Two idler gears in an ankle drive each turn on a fixed pin that stands out from a bar on one side only. Design that pin; we use 40 a year.

Zero is the bar's outer face, outward positive. A 7 mm hole runs from there to −8, where a thin plate's back face ends it. A 0.5 mm shim with an 8 mm bore lies on the bar. The gear's hub spans +0.6 to +7.1 and holds a plain dry bush, 8 mm bore and 6 mm long. Beyond +7.1 the gear has a recess 13.5 mm in diameter. A cover begins at +13.

The teeth push sideways with 1,670 N at worst, centred at +5.5. The gear swings at up to 231 degrees/s. The pin must keep the gear on with about 0.1 mm of play at each end of its hub, and be fixed from the back, where 4 mm is free behind the plate.

A cantilevered pin with 1,670 N on it is sized by bending where it enters the bar. There the moment is 1,670 x 5.5 = 9.2 N m, and the 6.97 mm shank sees about 276 MPa. 16MnCr5 bears that and gives the bush a hard surface. The pin is turned, then its journal is case-hardened and ground.

The journal is 7.97 mm, wider than the shank, so its shoulder seats on the bar's face. The bush pressure is 1,670 / (8 x 6) = 35 MPa on average, and about 92 MPa at the outer end, since the teeth lie 1.65 mm off the bush's middle.

The head begins at +7.2, which leaves 0.1 mm of play over the hub. It is 11.5 mm wide and 1.6 mm thick, and clears the gear's recess by 1 mm all round.

The shank stops 0.3 mm short of the plate's back. A washer and an M3 screw there pull the shoulder down without bottoming; the thread is 5 mm deep. A 1.2 mm slot in the head holds the pin while the screw is tightened.

The part in CadQuery (millimetres):

```python
"""Idler pin. z = 0 is the plate's back face, outward positive; the bar's outer face, the brief's zero, is at z = 8."""

import cadquery as cq

LEAD_IN = 0.3
BAR_TOP = 8
HEAD_CHAMFER = 0.5
BUSH_BORE = 8
BUSH_L = 6
JOURNAL_PLAY = 0.03
SHIM_T = 0.5
END_PLAY = 0.1
IDLER_H = BAR_TOP + SHIM_T + END_PLAY
BUSH_SUNK = 0.25
IDLER_SEAT_H = IDLER_H + BUSH_L + 2 * BUSH_SUNK
PIN_SHANK_D, PIN_PLAY, PIN_FOOT_H, PIN_THREAD, PIN_HEAD_D, PIN_HEAD_T, PIN_SLOT = 7, 0.03, 0.3, 5, 11.5, 1.6, (1.2, 0.8)
PIN_HEAD_H = IDLER_SEAT_H + END_PLAY

shank, journal, head, top = (PIN_SHANK_D - PIN_PLAY) / 2, (BUSH_BORE - JOURNAL_PLAY) / 2, PIN_HEAD_D / 2, PIN_HEAD_H + PIN_HEAD_T

# the bush runs on the journal, 8 f7, whose shoulder is drawn down on the idler bar
pin = (
    cq.Workplane("XZ")
    .polyline([(0, PIN_FOOT_H), (shank - LEAD_IN, PIN_FOOT_H), (shank, PIN_FOOT_H + LEAD_IN), (shank, BAR_TOP), (journal, BAR_TOP), (journal, PIN_HEAD_H),
               (head, PIN_HEAD_H), (head, top - HEAD_CHAMFER), (head - HEAD_CHAMFER, top), (0, top)])
    .close()
    .revolve(360, (0, 0), (0, 1))
)

foot = cq.Workplane("XY", origin=(0, 0, PIN_FOOT_H))
pin = pin.cut(foot.circle(3 / 2).extrude(PIN_THREAD))
pin = pin.cut(cq.Workplane("XY", origin=(0, 0, PIN_FOOT_H)).circle(2.5 / 2).extrude(PIN_THREAD + 1))

slot_w, slot_depth = PIN_SLOT
pin = pin.cut(cq.Workplane("XY", origin=(0, 0, top)).rect(2 * PIN_HEAD_D, slot_w).extrude(-slot_depth))

result = pin
```
